The moving table of a linear unit. Datum: screw axis at mid-length; x along, z up.

- Straddles an 80 mm square rail, top z 40, whose guide rods reach y ±42.75.
- Four rollers, 35 mm across, 15.9 high, at x ±76.5, y ±58.5, z 20, each under a 2 mm washer. Studs enter from below: on +y a 12 mm pilot and M10; on -y a 10 mm shank and M6, x ±75.75.
- Each roller pushes outward with up to 0.85 kN.
- Nut holder: head 31.9 wide, top z 58; ears 4.44 thick at z 51, tips y ±24.5, 132 long. It brings 2150 N and must be held lengthwise.
- A 9 mm grease tube leaves at +y, z 45.5.
- Payload: z 70, four M10 on 140 x 82, two 6 mm dowels 82 apart across.
- End plates at x ±97, M6 at y ±58.5, z 42.
- 200 a year.

The arch, channel and nut slots run the full length, so the body is extruded in 6063-T6 and sawn to 194 mm. Roller pockets, stud seats and the holder's channel are milled in one set-up, because their relation places the nut under the guide. Anodising follows.

The rollers try to spread the legs, and only the bridge above the channel holds them. The channel is therefore just 32 mm wide, with its roof at 59, which leaves 11 mm of bridge: 2 x 850 x 44.5/(194 x 11²/6) = 19 N/mm².

Slits 4.5 mm high take the holder's ears. They end in round ports at y ±22, tapped M8 from both ends, so that grub screws can hold the ears lengthwise.

The pockets' roofs lie at z 29.95, which puts each roller at z 20 under its washer. The arch is 88 mm wide, 1.25 mm clear of the rods. The M10 threads are 20 mm deep. Slots for M8 nuts on top and M5 nuts in the sides come with the die.

The model, in CadQuery:

```python
"""Carriage."""

import math
import cadquery as cq

PITCH = {4: 0.7, 6: 1, 8: 1.25, 10: 1.5}  # ISO coarse threads
CORE = {4: 3.3, 6: 5, 8: 6.8, 10: 8.5}  # their tap drills
DRILL_POINT = 140
LEAD_IN = 0.5  # chamfer of bores, holes and shaft ends
EDGE = 0.3  # chamfer of tapped and small holes
DIE_R = 0.5  # least corner of an extrusion
ROOM = 0.5  # play of the grease tube in its hole, on the diameter
CARRIAGE_L, CARRIAGE_W = 214, 170  # over the end plates
CARRIAGE_LOW, CARRIAGE_TOP, CARRIAGE_R = 3, 70, 1.5
PLATE_T = 10
BODY_L = CARRIAGE_L - 2 * PLATE_T
ARCH_W, ARCH_Z, ARCH_R = 88, 42, 3  # room for rail and rods
TOP_SLOT = (8.5, 5, 14.5, 14, 2.5)  # mouth, lip, chamber, depth, bevel: for M8 nuts
TOP_SLOT_PITCH = 117
SIDE_SLOT = (5.2, 2.5, 8.4, 9, 1)  # keeps an M5 nut, ISO 4032, from turning
SIDE_SLOT_Z = 55.5
LOAD_M, LOAD_DEEP, LOAD_PATTERN = 10, 20, (140, 82)  # the payload's screws
LOAD_DOWEL_D, LOAD_DOWEL_DEEP = 6, 8  # H7, midway between the M10 holes
CHANNEL_W, CHANNEL_TOP = 32, 59  # milled for the holder's head, and narrow, since the bridge over it holds the legs together
GRUB_M = 8
GRUB_Y = 22
GRUB_Z = 51
GRUB_SLIT = 4.5
GRUB_DEEP, SLIT_LEAD_IN = 34, 1
SIGHT_D, SIGHT_PITCH = 9, 27  # holes beside the adjustable rollers
ROLLER_X, ROLLER_Y = 76.5, 58.5
ROLLER_B = 15.9
ROLLER_BORE = 12
ROD_Z = 20
WASHER_T = 2
POCKET_Z = ROD_Z + ROLLER_B / 2 + WASHER_T  # roof of the roller pockets
POCKET_HALF, POCKET_R = 20, 10
HEAD_H = 6
STUD_M, STUD_L, STUD_PILOT = 10, 18.5, 3  # lengths above the pocket's roof
STUD_SEAT, STUD_DEEP = STUD_PILOT + 1, STUD_L + 1.5 * PITCH[STUD_M]  # their holes
STACK = ROLLER_B + WASHER_T  # from a stud's head to the pocket's roof
THROW = 0.75
SHANK_D = 10
SHANK_L = 7
LOCK_M = 6
LOCK_L = 40
LOCK_SUNK = 3
SHANK_DEEP, LOCK_DEEP = SHANK_L + 1, LOCK_L + LOCK_SUNK - HEAD_H - STACK + 2 * PITCH[LOCK_M]  # their hole
GREASE_Z = 45.5
TUBE_D = 9
TUBE_HOLE, SPANNER_D, SPANNER_DEEP = TUBE_D + ROOM, 11, 2  # its way through the carriage, and room for a socket on the nipple
PLATE_Z = 42
PLATE_M = 6
PLATE_DEEP = 10.5
SIDES = (-1, 1)
CORNERS = [(a, b) for a in SIDES for b in SIDES]


def facing(point, normal):
    """A place whose z points out of a face."""
    return cq.Plane(point, normal=normal).location


def drill_tip(d):
    return d / 2 / math.tan(math.radians(DRILL_POINT / 2))


def drilled_depth(m, deep):
    """Depth, at full diameter, of the tap drill under a thread of that depth."""
    return deep + 1.6 * PITCH[m]


def stepped_hole(*steps, lead_in=LEAD_IN, point=True):
    """A hole of (diameter, depth) steps below the origin, with a chamfered mouth and the drill's point."""
    radius, top = steps[0][0] / 2, lead_in
    outline = [(0, 0)] + [(radius + lead_in, 0)] * bool(lead_in)
    for d, deep in steps:
        outline += [(d / 2, -top), (d / 2, -deep)]
        top = deep
    outline.append((0, -top - drill_tip(steps[-1][0]) * point))
    return cq.Workplane("XZ").polyline(outline).close().revolve(360, (0, 0), (0, 1))


def tapped_hole(m, deep, lead_in=EDGE):
    return stepped_hole((m, deep), (CORE[m], drilled_depth(m, deep)), lead_in=lead_in)


def drill(part, hole, points, normal):
    """Cut a hole into a face at each of the points."""
    holes = [hole.val().moved(facing(point, normal)) for point in points]
    return part.cut(cq.Workplane("XY").newObject(holes))


def t_slot(sizes):
    """A nut slot along x whose mouth lies at the origin and opens toward +z."""
    mouth, lip, chamber, deep, bevel = sizes
    half = [(mouth / 2, 1), (mouth / 2, -lip), (chamber / 2, -lip), (chamber / 2, bevel - deep), (chamber / 2 - bevel, -deep)]
    outline = [*((-x, y) for x, y in half), *half[::-1]]
    return cq.Workplane("YZ").polyline(outline).close().extrude(BODY_L / 2, both=True)


def corner_radius(edge):
    """The radius of a lengthwise edge of the extrusion."""
    center = edge.Center()
    for y, z, radius in [
        (CARRIAGE_W / 2, CARRIAGE_LOW, CARRIAGE_R),
        (CARRIAGE_W / 2, CARRIAGE_TOP, CARRIAGE_R),
        (ARCH_W / 2, ARCH_Z, ARCH_R),
    ]:
        if math.dist((abs(center.y), center.z), (y, z)) < 0.01:
            return radius
    return DIE_R


carriage = (
    cq.Workplane("YZ")
    .center(0, (CARRIAGE_TOP + CARRIAGE_LOW) / 2)
    .rect(CARRIAGE_W, CARRIAGE_TOP - CARRIAGE_LOW)
    .extrude(BODY_L / 2, both=True)
)
for side in SIDES:
    carriage = carriage.cut(t_slot(TOP_SLOT).translate((0, side * TOP_SLOT_PITCH / 2, CARRIAGE_TOP)))
    carriage = carriage.cut(
        t_slot(SIDE_SLOT).rotate((0, 0, 0), (1, 0, 0), -90 * side).translate((0, side * CARRIAGE_W / 2, SIDE_SLOT_Z))
    )
carriage = carriage.cut(cq.Workplane("YZ").rect(ARCH_W, 2 * ARCH_Z).extrude(BODY_L / 2, both=True))
carriage = carriage.cut(cq.Workplane("YZ").rect(CHANNEL_W, 2 * CHANNEL_TOP).extrude(BODY_L / 2, both=True))

# the slit, with the grub screws' core holes at its ends
core_r = CORE[GRUB_M] / 2
neck = GRUB_Y - math.sqrt(core_r**2 - (GRUB_SLIT / 2) ** 2)
slit = (
    cq.Workplane("YZ", origin=(0, 0, GRUB_Z))
    .moveTo(-neck, -GRUB_SLIT / 2)
    .lineTo(neck, -GRUB_SLIT / 2)
    .threePointArc((GRUB_Y + core_r, 0), (neck, GRUB_SLIT / 2))
    .lineTo(-neck, GRUB_SLIT / 2)
    .threePointArc((-GRUB_Y - core_r, 0), (-neck, -GRUB_SLIT / 2))
    .close()
    .extrude(BODY_L / 2, both=True)
)
carriage = carriage.cut(slit)
for radius in (DIE_R, CARRIAGE_R, ARCH_R):
    carriage = carriage.edges("|X").filter(lambda edge: corner_radius(edge) == radius).fillet(radius)

carriage = drill(
    carriage,
    tapped_hole(LOAD_M, LOAD_DEEP, lead_in=0),
    [(a * LOAD_PATTERN[0] / 2, b * LOAD_PATTERN[1] / 2, CARRIAGE_TOP) for a, b in CORNERS],
    (0, 0, 1),
)
carriage = drill(
    carriage,
    stepped_hole((LOAD_DOWEL_D, LOAD_DOWEL_DEEP + 1), lead_in=EDGE),
    [(0, side * LOAD_PATTERN[1] / 2, CARRIAGE_TOP) for side in SIDES],
    (0, 0, 1),
)

# roller pockets, open to the rail and to the ends
for end in SIDES:
    pocket = (
        cq.Workplane("XY")
        .center(end * (ROLLER_X + POCKET_HALF), 0)
        .rect(4 * POCKET_HALF, 2 * (ROLLER_Y + POCKET_HALF))
        .extrude(POCKET_Z)
        .edges("|Z")
        .fillet(POCKET_R)
    )
    carriage = carriage.cut(pocket)
carriage = drill(
    carriage,
    stepped_hole((ROLLER_BORE, STUD_SEAT), (STUD_M, STUD_DEEP), (CORE[STUD_M], drilled_depth(STUD_M, STUD_DEEP))),
    [(end * ROLLER_X, ROLLER_Y, POCKET_Z) for end in SIDES],
    (0, 0, -1),
)
carriage = drill(
    carriage,
    stepped_hole((SHANK_D, SHANK_DEEP), (LOCK_M, LOCK_DEEP), (CORE[LOCK_M], drilled_depth(LOCK_M, LOCK_DEEP))),
    [(end * (ROLLER_X - THROW), -ROLLER_Y, POCKET_Z) for end in SIDES],
    (0, 0, -1),
)
carriage = drill(
    carriage,
    stepped_hole((SIGHT_D, CARRIAGE_W / 2 - ROLLER_Y - POCKET_HALF + POCKET_R), point=False),
    [(end * ROLLER_X + side * SIGHT_PITCH / 2, -CARRIAGE_W / 2, ROD_Z) for end, side in CORNERS],
    (0, -1, 0),
)

for end in SIDES:
    carriage = drill(
        carriage,
        stepped_hole((GRUB_M, GRUB_DEEP), lead_in=EDGE, point=False),
        [(end * BODY_L / 2, side * GRUB_Y, GRUB_Z) for side in SIDES],
        (end, 0, 0),
    )
    # a 90 degree groove: the lead-in of the slit
    groove = GRUB_SLIT / 2 + SLIT_LEAD_IN
    carriage = carriage.cut(
        cq.Workplane("XZ", origin=(end * BODY_L / 2, 0, GRUB_Z))
        .polyline([(0, -groove), (0, groove), (-end * groove, 0)])
        .close()
        .extrude(GRUB_Y, both=True)
    )
    carriage = drill(
        carriage,
        tapped_hole(PLATE_M, PLATE_DEEP),
        [(end * BODY_L / 2, side * ROLLER_Y, PLATE_Z) for side in SIDES],
        (end, 0, 0),
    )

carriage = drill(
    carriage,
    stepped_hole((SPANNER_D, SPANNER_DEEP), (TUBE_HOLE, CARRIAGE_W / 2), lead_in=0, point=False),
    [(0, CARRIAGE_W / 2, GREASE_Z)],
    (0, 1, 0),
)

result = carriage
```
